- Closes the top of a carrier's equipment hull against rain and mud, and comes off for battery service.
- Datum: centre of the opening, on the sealing face.
- The hull's side walls stand at y = ±365 and rise past the cover. The hull's ends are at x = ±500.
- Twenty M6 screws: x = ±80, ±240, ±400 at y = ±352, and y = ±85, ±255 at x = ±482. The cover rests on their inserts' heads, 1.6 mm above the face, and so squeezes a 2.4 mm foam seal.
- A deck frame lies 16 mm above the sealing face and stays on. The cover must leave lengthwise beneath it, drawn by one person.
- 60 a year.

One person has to draw a sheet of nearly a metre out through a low gap, so it should be flat and light. I choose 3 mm aluminium 5052-H32, laser-cut and powder-coated: about 5.8 kg, where the same sheet in steel would weigh 17. A folded rim would use up the height. Flat, the cover's top lies 4.6 mm above the sealing face, which leaves room to lift it off the seal and slide it.

It measures 988 x 727 mm. That leaves 1.5 mm to each side wall, which also guides it as it slides, and 12 mm of sheet outside the end screws' centres. The holes are 8 mm for M6 screws, since twenty inserts set in welded parts won't all stand on their marks. The corners are rounded to 6 mm for the hands.

The model, in OpenSCAD:

```openscad
// Hull cover.
// Slides out under the deck frame, toward +x. z = 0 is the middle of the sheet's thickness, 3.1 mm above the sealing face.

$fn = 96;

eps = 0.01;

DECK_HOLE_D = 8;
HULL_Y = 370;  // outer face of the hull
HULL_T = 5;
HULL_IN = HULL_Y - HULL_T;
TUB_X = 500;
TUB_LIP = 30;
STRIP_W = 26;
COVER_T = 3;
COVER_X = 494;
COVER_Y = HULL_IN - 1.5;
COVER_R = 6;
STRIP_SCREW_XS = [-400, -240, -80, 80, 240, 400];
LIP_SCREW_YS = [-255, -85, 85, 255];
STRIP_Y = HULL_IN - STRIP_W / 2;
LIP_X = TUB_X - TUB_LIP + 12;
COVER_SCREWS = [
    for (x = STRIP_SCREW_XS, s = [-1, 1]) [x, s * STRIP_Y],
    for (e = [-1, 1], y = LIP_SCREW_YS) [e * LIP_X, y]
];

module circles(points, diameter) {
    for (p = points)
        translate(p)
            circle(d = diameter);
}

module hull_cover() {
    linear_extrude(height = COVER_T, center = true)
        difference() {
            offset(r = COVER_R)
                square([2 * (COVER_X - COVER_R), 2 * (COVER_Y - COVER_R)], center = true);
            circles(COVER_SCREWS, DECK_HOLE_D);
        }
}

hull_cover();
```
